Barrel and mounting block of a short air cylinder, 20,000 a year. Distances run from the front face, along the bore.

- Piston: Ø62.8 in a Ø63 bore, stopping on the rear wall at 41 mm with a raised ring, Ø52 to 57. Its seal, Ø63.8 free, enters from the front and rubs from 22.5 to 34.5 mm.
- Front cover: Ø65 rim, outer face at 7 mm, stopped by a 20° cone from Ø65 at 12.7 mm. Held by a DIN 472 65 × 2.5 ring; its O-ring seals at 10 mm.
- Air enters at 14 to 18 mm and behind the seal.
- Two G1/4 fittings, 7 mm long, 19.6 mm across corners, sealing on a flat face.
- Four M8 cap screws on a 60 mm square, from either end.
- 4 mm round switches on any side.
- Blows of 17.8 kN on ring and rear wall; proof 1.5 MPa; −10 to 60 °C.
- Room: 50 long, 85 wide, 95 high.

The outline is constant along the bore, so I extrude it in 6063-T6, solid, and bore it blind. The 5 mm rear wall is then one with the barrel and has no joint to leak. Hard anodising protects the bore.

Lobes of 8.5 mm radius surround the screws and make the section 77 mm wide. Counterbores, 14 × 10.5 mm, sink the heads at both ends. The flats are 69 mm apart, and the ring groove is 68 mm, so a raised pad on each flat keeps 2 mm behind the groove where a plain flat would leave 0.5.

A 4.5 mm lip holds the ring: 17,800/(π × 68 × 4.5) = 19 MPa in shear, with bending on top, to be tested.

A rib that stands 7 mm above the lobes gives the ports 8 mm of full thread and a flat to seal on. The front 4 mm drilling opens in a Ø64.2 relief, clear of the entering seal. Every step down to the bore is a 20° ramp, which eases the seals in.

The model, in FreeCAD:

```python
"""Body. Front face on z = 0, bore along +Z."""

import math
import FreeCAD as App
import Part
from FreeCAD import Vector

BORE = 63  # H9 once it is hard anodised
BODY_L = 46
EDGE = 0.3  # edge break
RAMP_ANGLE = 20  # lead-in that a seal passes
SQUARE = 77  # over the corner lobes
WAIST = 69  # over the flats between the lobes
PAD_SPAN, PAD_W = 72, 14  # raised pad in the middle of each flat
LOBE_FOOT, LOBE_TOE = 22.2, 26.5  # from the centre line: where a lobe's slope starts and ends
RIB_W, RIB_H, RIB_R = 19, 7, 1  # port rib, above the square
SECTION_R = 0.5
SWITCH_D, SWITCH_DEPTH = 4.2, 2.2  # groove for a 4 mm round auto switch and its centre under the flat
SWITCH_MOUTH, SWITCH_AT, SWITCH_LIP_R = 3.1, 18.8, 0.4
BOLT_PITCH, BOLT_HOLE = 60, 9
CBORE_D, CBORE_DEPTH = 14, 10.5
LOBE_R = (SQUARE - BOLT_PITCH) / 2
RIB_TOP = SQUARE / 2 + RIB_H
PORT_D = 13.157
PORT_FRONT, PORT_REAR = 15, 10.5  # each from its end face
PORT_DRILL, PORT_DEPTH, PORT_MOUTH = 11.8, 12, 13.4
PORT_THREAD, PORT_RUNOUT = 8, 2  # full thread, and below it the lead of a form E bottoming tap
PORT_TAPPED = PORT_THREAD + PORT_RUNOUT
AIR_D, AIR_OFFSETS = 4, (1, 2.5)  # drillings, set back: the front one opens in the relief, the rear one behind the piston seal's travel
PORTS = (PORT_FRONT, BODY_L - PORT_REAR)
SEAT_D, SEAT_DEPTH, SEAT_MOUTH = 65, 12.7, 66  # for the front cover, H8 once it is anodised; its mouth is wider than the cover's O-ring
RELIEF_D, RELIEF_DEPTH = 64.2, 18.4  # wider than the piston seal, which passes the front drilling untouched
RING_AT, RING_GROOVE_D, RING_GROOVE_W = 4.5, 68, 2.65  # lip and groove for DIN 472 65 x 2.5
REAR_WALL, FLOOR_R = 5, 1.2  # one with the barrel
BORE_DEPTH = BODY_L - REAR_WALL
SHOULDER_L = (SEAT_D - RELIEF_D) / 2 / math.tan(math.radians(RAMP_ANGLE))  # the ramp behind the seat, on which the rim's cone stops


def tan(degrees):
    return math.tan(math.radians(degrees))


def ramp(wide, narrow):
    """Length of a lead-in from one diameter to another."""
    return (wide - narrow) / 2 / tan(RAMP_ANGLE)


def rounded_path(start, corners, end):
    """Edges from start to end by way of corners (x, y, radius)."""
    points = [Vector(*start), *(Vector(x, y, 0) for x, y, r in corners), Vector(*end)]
    edges, last = [], points[0]
    for i, (x, y, radius) in enumerate(corners, 1):
        corner = points[i]
        back = (points[i - 1] - corner).normalize()
        ahead = (points[i + 1] - corner).normalize()
        half_angle = back.getAngle(ahead) / 2
        trim = radius / math.tan(half_angle)
        first = corner + back * trim
        middle = corner + (back + ahead).normalize() * (radius / math.sin(half_angle) - radius)
        edges.append(Part.LineSegment(last, first).toShape())
        last = corner + ahead * trim
        edges.append(Part.Arc(first, middle, last).toShape())
    edges.append(Part.LineSegment(last, points[-1]).toShape())
    return edges


def body_section():
    """Outline of the extrusion, port rib toward +Y."""
    flat, lobe = WAIST / 2, SQUARE / 2
    switch_r = SWITCH_D / 2
    lip_y = SWITCH_MOUTH / 2 + SWITCH_LIP_R
    lip_x = math.sqrt((switch_r + SWITCH_LIP_R)**2 - lip_y**2)
    throat = flat - SWITCH_DEPTH + lip_x  # where the mouth's walls run into the inner lips
    near, far = SWITCH_AT - SWITCH_MOUTH / 2, SWITCH_AT + SWITCH_MOUTH / 2

    def middle_of_flat(top, half_width, radius):
        return rounded_path((throat, -near, 0), [
            (flat, -near, SWITCH_LIP_R), (flat, -half_width, radius), (top, -half_width, radius),
            (top, half_width, radius), (flat, half_width, radius), (flat, near, SWITCH_LIP_R),
        ], (throat, near, 0))

    def switch_groove(at):
        centre = Vector(flat - SWITCH_DEPTH, at, 0)
        lips, ends = [], []
        for side in (-1, 1):
            lip = Vector(lip_x, side * lip_y, 0)
            on_circle = lip * (switch_r / (switch_r + SWITCH_LIP_R))
            on_wall = Vector(lip_x, side * SWITCH_MOUTH / 2, 0)
            middle = lip + (on_circle + on_wall - lip * 2).normalize() * SWITCH_LIP_R
            lips.append(Part.Arc(centre + on_circle, centre + middle, centre + on_wall).toShape())
            ends.append(centre + on_circle)
        round_wall = Part.Arc(ends[0], centre - Vector(switch_r, 0, 0), ends[1]).toShape()
        return [lips[0], round_wall, lips[1]]

    pad = middle_of_flat(PAD_SPAN / 2, PAD_W / 2, SECTION_R)
    rib = middle_of_flat(RIB_TOP, RIB_W / 2, RIB_R)
    corner = rounded_path((throat, far, 0), [
        (flat, far, SWITCH_LIP_R), (flat, LOBE_FOOT, RIB_R), (lobe, LOBE_TOE, SECTION_R),
        (lobe, lobe, LOBE_R),
        (LOBE_TOE, lobe, SECTION_R), (LOBE_FOOT, flat, RIB_R), (far, flat, SWITCH_LIP_R),
    ], (far, throat, 0))

    edges = []
    for angle in (0, 90, 180, 270):
        middle = rib if angle == 90 else pad
        side = switch_groove(-SWITCH_AT) + middle + switch_groove(SWITCH_AT) + corner
        edges += [e.rotated(Vector(0, 0, 0), Vector(0, 0, 1), angle) for e in side]
    return Part.Face(Part.Wire(edges))


mouth, seat, relief, bore = SEAT_MOUTH / 2, SEAT_D / 2, RELIEF_D / 2, BORE / 2
body = body_section().extrude(Vector(0, 0, BODY_L))

# cover's seat, relief and bore, each with its lead-in
wall = Part.makePolygon([Vector(x, 0, z) for x, z in (
    (0, 0), (mouth, 0), (seat, ramp(SEAT_MOUTH, SEAT_D)), (seat, SEAT_DEPTH), (relief, SEAT_DEPTH + SHOULDER_L),
    (relief, RELIEF_DEPTH), (bore, RELIEF_DEPTH + ramp(RELIEF_D, BORE)), (bore, BORE_DEPTH - FLOOR_R))])
floor_arc = Part.Arc(
    Vector(bore, 0, BORE_DEPTH - FLOOR_R),
    Vector(bore - FLOOR_R + FLOOR_R * math.sqrt(0.5), 0, BORE_DEPTH - FLOOR_R + FLOOR_R * math.sqrt(0.5)),
    Vector(bore - FLOOR_R, 0, BORE_DEPTH)).toShape()
floor = Part.makePolygon([Vector(bore - FLOOR_R, 0, BORE_DEPTH), Vector(0, 0, BORE_DEPTH), Vector(0, 0, 0)])
half = Part.Face(Part.Wire(wall.Edges + [floor_arc] + floor.Edges))
body = body.cut(half.revolve(Vector(0, 0, 0), Vector(0, 0, 1), 360))

body = body.cut(Part.makeCylinder(RING_GROOVE_D / 2, RING_GROOVE_W, Vector(0, 0, RING_AT)))
# leads the cover's O-ring out of the groove
body = body.cut(Part.makeCone(mouth, seat, ramp(SEAT_MOUTH, SEAT_D), Vector(0, 0, RING_AT + RING_GROOVE_W)))

# mounting holes, counterbored from both ends
for x in (-BOLT_PITCH / 2, BOLT_PITCH / 2):
    for y in (-BOLT_PITCH / 2, BOLT_PITCH / 2):
        body = body.cut(Part.makeCylinder(BOLT_HOLE / 2, BODY_L, Vector(x, y, 0)))
        for end, inward in ((BODY_L, Vector(0, 0, -1)), (0, Vector(0, 0, 1))):
            at = Vector(x, y, end)
            body = body.cut(Part.makeCylinder(CBORE_D / 2, CBORE_DEPTH, at, inward))
            body = body.cut(Part.makeCone(CBORE_D / 2 + EDGE, CBORE_D / 2, EDGE, at, inward))

down = Vector(0, -1, 0)
for at, offset in zip(PORTS, AIR_OFFSETS):
    top = Vector(0, RIB_TOP, at)
    body = body.cut(Part.makeCylinder(PORT_DRILL / 2, PORT_DEPTH, top, down))
    body = body.cut(Part.makeCylinder(PORT_D / 2, PORT_TAPPED, top, down))
    body = body.cut(Part.makeCone(PORT_MOUTH / 2, PORT_DRILL / 2, (PORT_MOUTH - PORT_DRILL) / 2, top, down))
    body = body.cut(Part.makeCylinder(AIR_D / 2, RIB_TOP, top + Vector(0, 0, offset), down))

result = body.removeSplitter()
Part.show(result)
```
